A thin steel tube, 20.64 mm outside, ends in a flat lip 24.64 mm across, with a 0.8 mm bend radius where the two meet. The lip lies in a recess of an aluminium block, 24.7 mm across, with its top 0.6 mm below the block's end face, which is the datum. The recess's mouth has a 0.3 mm chamfer. Design the piece that clamps it there, so that slackening the screws lets the tube turn. Three No. 6-32 cap screws, 11.1 mm long, enter the block on a 30 mm circle, 120° apart, into threads 7.7 mm deep; together they pull with 2,100 N. One of them lies straight toward the block's mounting surface, 18 mm from the tube's axis, and nothing may stick out past that. The piece slides onto the tube before the far end is closed. It works indoors, and 10,000 are needed a year.

All the screw force should reach the lip, so the ring must never rest on the block. A spigot 0.8 mm high goes into the recess and presses on the lip, while the ring itself stands 0.2 mm off the end face. The spigot is 24.6 mm across at its root, but its draft leaves 0.14 mm a side where the recess's straight wall begins, so it only guides the ring in. The screws centre the ring, with 0.1 mm a side in their holes. The spigot's inner edge is chamfered to clear the tube's bend.

At this number I press it from stainless powder and sinter it. The spigot has 10° of draft, and the outer chamfers end in narrow lands, so that the punch has no feather edge.

The plate is 4.4 mm thick, which leaves 6.5 mm of screw in the block. Metal is needed only at the screws, so the outline is three lobes on a 35.4 mm circle, joined by flatter arcs. The lowest lobe stays 0.3 mm inside the mounting surface. Only 0.85 mm remains outside each 3.7 mm screw hole, too thin to press round a core rod, so the holes are drilled.

CAD program (CadQuery, mm):

```python
"""Retainer ring. z = 0 is the plate's inner face, 0.2 mm outside the block's end face; z points away from the block, x away from its mounting surface."""

from math import cos, radians, sin, tan
import cadquery as cq

BLOCK_L = 41.1
RECESS_D, RECESS_DEPTH = 24.7, 1.3  # centres the tube's lip, and takes the ring's spigot with play
BOLT_CIRCLE, BOLT_ANGLES = 30, (60, 180, 300)  # retainer screws, from twelve o'clock
LIP_T = 0.7
TUBE_X = BLOCK_L / 2 - RECESS_DEPTH
RING_GAP = 0.2  # the ring stands off the block, so that all the screws' force clamps the lip
RING_X = BLOCK_L / 2 + RING_GAP
RING_D, RING_T, RING_BORE, RING_CHAMFER, RING_LAND = 35.4, 4.4, 21.2, 0.4, 0.15
RING_SPIGOT_D, RING_SPIGOT_H, RING_SPIGOT_DRAFT = RECESS_D - 0.1, RING_X - TUBE_X - LIP_T, 10  # bears on the lip
RING_LOBE, RING_TOP, RING_SIDE = 14, 12.7, 14.6  # degrees of each lobe; middles of the upper side and the lower ones
RING_HOLE_D = 3.7


def polar(radius, angle):
    return radius * cos(radians(angle)), radius * sin(radians(angle))


BOLTS = [polar(BOLT_CIRCLE / 2, angle) for angle in BOLT_ANGLES]  # (up, across) from the cylinder axis


def ring_outline(inset=0):
    """Three lobes joined by arcs, around the bore; the upper arc is the flatter one."""
    radius = RING_D / 2 - inset
    outline = cq.Workplane("XY").circle(RING_BORE / 2 + inset)
    outline = outline.moveTo(*polar(radius, BOLT_ANGLES[0] - RING_LOBE / 2))
    for lobe, middle in zip(BOLT_ANGLES, (RING_SIDE, RING_SIDE, RING_TOP)):
        outline = (
            outline
            .threePointArc(polar(radius, lobe), polar(radius, lobe + RING_LOBE / 2))
            .threePointArc(polar(middle - inset, lobe + 60), polar(radius, lobe + 120 - RING_LOBE / 2))
        )
    return outline.close()


drilled = True

face_d = RING_SPIGOT_D - 2 * RING_SPIGOT_H * tan(radians(RING_SPIGOT_DRAFT))
land_d, land_at = RING_BORE + 2 * RING_LAND, RING_CHAMFER - RING_SPIGOT_H

# Both chamfers end in a narrow land, so that the punch has no feather edge
chamfered = ring_outline(RING_LAND).extrude(RING_T).faces(">Z").edges().chamfer(RING_CHAMFER)
ring = ring_outline().extrude(RING_T - RING_CHAMFER).union(chamfered)

# Spigot that clamps the tube's lip; its chamfer clears the lip's bend
spigot = (
    cq.Workplane("XZ")
    .polyline([
        (RING_BORE / 2, 0),
        (RING_BORE / 2, land_at),
        (land_d / 2, land_at),
        (land_d / 2 + RING_CHAMFER, -RING_SPIGOT_H),
        (face_d / 2, -RING_SPIGOT_H),
        (RING_SPIGOT_D / 2, 0),
    ])
    .close()
    .revolve(360, (0, 0, 0), (0, 1, 0))
)
ring = ring.union(spigot)

if drilled:
    ring = ring.cut(cq.Workplane("XY").pushPoints(BOLTS).circle(RING_HOLE_D / 2).extrude(RING_T))

result = ring
```
